This panel closes the right side of a mains-powered instrument, so it must be self-extinguishing, and it should come off without screws once the top cover is lifted. Take its lower front corner on the chassis wall as datum. It may stand out 15 mm, and has 424 mm of depth and 167.8 of height between plinth and top cover. Both of these leave a groove 2 mm wide against the chassis, 6.5 mm deep below and 4.2 above. The plinth's rear face is at 421 mm. A half-round latch button 39 mm across sits at the front edge, centred 1 mm back and 82 up. It slides 3 mm inward on two bores of 4.35 mm, at 12 back and 47 and 115 up. A capillary may have to leave at the front edge, 10 mm up. Make 2,000 a year.

Flame-retardant PC-ABS, injection moulded as a shallow tray with 2.5 mm walls, gives the finished face and all the fixings in one piece. It draws straight off the chassis side, with 1° of draft on its walls and 0.5° on ribs and pegs.

Tongues 1.7 mm thick do the holding. Two drop 4.5 mm into the plinth's groove, and one along the top stands up 4 mm, where the cover traps it. A round lug behind the plinth's rear face keeps the panel from sliding forward. Four ribs reach the chassis, so a hand can't push the wide face in.

The button's opening is 40.6 mm, 0.8 clear all round, and two 4 mm pegs guide its bores. For the capillary, a slot is cut round a small flap that hangs on one bridge 2 mm wide; the user breaks it out when needed. Seven openings in the rear wall need a slide in the mould.

The model, in FreeCAD:

```python
"""Right panel. x runs to the right from the instrument's middle, y to the rear from the panel's front edge, z up from the bench; the brief's datum is at (157.5, 0, 18)."""

import math
import FreeCAD as App
import Part
from FreeCAD import Vector

RIGHT = Vector(1, 0, 0)
REAR = Vector(0, 1, 0)
HALF = 172.5
DEPTH = 424
COVER_DEPTH = 421
SKIRT = 18
SHOULDER = 185
WALL = 2.5
RIB = 1.4
DRAFT = 1
REAR_WINDOWS = [175 - 8 * k for k in range(7)]
CLIP_X, CLIP_Z, CLIP_D = 165, 19.5, 14
TONGUES = [(4, 100), (404, 415.5)]
LATCH_Y = 1
LATCH_Z = 100
LATCH_D = 39
LATCH_PEGS = [(12, 65), (12, 133)]
SHEET = 1
CHASSIS_HALF = 157.5
CHASSIS_Z, LID_Z = 11.5, 189
FLOOR = CHASSIS_Z + SHEET


def box(x0, x1, y0, y1, z0, z1):
    return Part.makeBox(x1 - x0, y1 - y0, z1 - z0, Vector(x0, y0, z0))


def rect(x, y0, y1, z0, z1, r=0):
    """A rectangular wire across X, with rounded corners if r is given."""
    if not r:
        return Part.makePolygon([Vector(x, y, z) for y, z in ((y0, z0), (y1, z0), (y1, z1), (y0, z1), (y0, z0))])
    c = r * (1 - math.sqrt(0.5))

    def line(a, b):
        return Part.LineSegment(Vector(x, *a), Vector(x, *b)).toShape()

    def arc(a, b, d):
        return Part.Arc(Vector(x, *a), Vector(x, *b), Vector(x, *d)).toShape()

    return Part.Wire([
        line((y0 + r, z0), (y1 - r, z0)),
        arc((y1 - r, z0), (y1 - c, z0 + c), (y1, z0 + r)),
        line((y1, z0 + r), (y1, z1 - r)),
        arc((y1, z1 - r), (y1 - c, z1 - c), (y1 - r, z1)),
        line((y1 - r, z1), (y0 + r, z1)),
        arc((y0 + r, z1), (y0 + c, z1 - c), (y0, z1 - r)),
        line((y0, z1 - r), (y0, z0 + r)),
        arc((y0, z0 + r), (y0 + c, z0 + c), (y0 + r, z0)),
    ])


def slot(length, w, y, z):
    """A slot along Y, cut through the panel's face."""
    x, r, h = HALF - WALL, w / 2, (length - w) / 2
    a, b = Vector(x, y - h, z - r), Vector(x, y + h, z - r)
    c, d = Vector(x, y + h, z + r), Vector(x, y - h, z + r)
    wire = Part.Wire([
        Part.LineSegment(a, b).toShape(),
        Part.Arc(b, Vector(x, y + h + r, z), c).toShape(),
        Part.LineSegment(c, d).toShape(),
        Part.Arc(d, Vector(x, y - h - r, z), a).toShape(),
    ])
    return Part.Face(wire).extrude(RIGHT * WALL)


def pad(start, end, y0, y1, z0, z1, r=0, draft=0):
    """Extrudes a rectangle along X; it narrows toward the end by the draft."""
    o = abs(end - start) * math.tan(math.radians(draft))
    near = rect(start, y0, y1, z0, z1, r)
    far = rect(end, y0 + o, y1 - o, z0 + o, z1 - o, r - o if r else 0)
    return Part.makeLoft([near, far], True, True)


def edges_at(part, axis, value):
    """The edges that lie in a plane across an axis."""
    k = "XYZ".index(axis)
    return [e for e in part.Edges if all(abs(v.Point[k] - value) < 1e-3 for v in e.Vertexes)]


def panel_shell(plan, inner):
    """A side panel's tray, open toward the chassis, with the tongues that the plinth holds."""
    rim, face = CHASSIS_HALF, HALF
    shell = pad(rim, face, *plan, draft=DRAFT)
    shell = shell.makeFillet(1.2, edges_at(shell, "X", face))
    shell = shell.cut(pad(rim, face - WALL, *inner, draft=DRAFT))
    tongues = [box(rim, rim + 1.7, y0, y1, FLOOR + 1, SKIRT + 1) for y0, y1 in TONGUES]
    y0, y1 = COVER_DEPTH + 0.5, DEPTH - 0.3
    clip = Part.makeCylinder(CLIP_D / 2, y1 - y0, Vector(CLIP_X, y0, CLIP_Z), REAR)
    clip = clip.common(box(rim, face, y0 - 1, y1 + 1, 0, SKIRT + 1))
    shell = shell.multiFuse(tongues + [clip]).removeSplitter()
    pockets = [box(face - WALL - 0.5, face, DEPTH - 4.6, DEPTH - 3.4, SKIRT + WALL + 0.5, 58)]  # frees the rear clip
    pockets += [box(CLIP_X - 4, CLIP_X + 2, DEPTH - WALL - 0.6, DEPTH + 1, z - 2.5, z + 2.5) for z in REAR_WINDOWS]
    return shell.cut(pockets).removeSplitter()


plan = (0, DEPTH, SKIRT, SHOULDER, 2)
panel = panel_shell(plan, (-5, DEPTH - WALL, SKIRT + WALL, SHOULDER - WALL, 1))

top_tongue = box(CHASSIS_HALF, CHASSIS_HALF + 1.7, TONGUES[0][0], TONGUES[1][1], SHOULDER - 1, LID_Z)

rib_w, rib_h, rib_z = RIB + 0.2, 163.6, (SKIRT + SHOULDER) / 2
ribs = [
    pad(HALF - WALL, CHASSIS_HALF, y - rib_w / 2, y + rib_w / 2, rib_z - rib_h / 2, rib_z + rib_h / 2, draft=DRAFT / 2)
    for y in (130, 200, 270, 340)
]

peg_l = HALF - WALL - (CHASSIS_HALF + 0.3)
peg_r = 2 - peg_l * math.tan(math.radians(DRAFT / 2))
pegs = [Part.makeCone(2, peg_r, peg_l, Vector(HALF - WALL, y, z), -RIGHT) for y, z in LATCH_PEGS]

panel = panel.multiFuse([top_tongue] + ribs + pegs).removeSplitter()

latch = Part.makeCylinder((LATCH_D + 1.6) / 2, WALL, Vector(HALF - WALL, LATCH_Y, LATCH_Z), RIGHT)
# break-out for a capillary
break_out = slot(20, 10, 0, 28).cut(slot(17.6, 7.6, 0, 28))
break_out = break_out.cut(box(HALF - WALL - 1, HALF + 1, 9.4 - 0.8, 9.4 + 0.8, 27, 29))
panel = panel.cut(latch).cut(break_out).removeSplitter()

result = panel
Part.show(result)
```
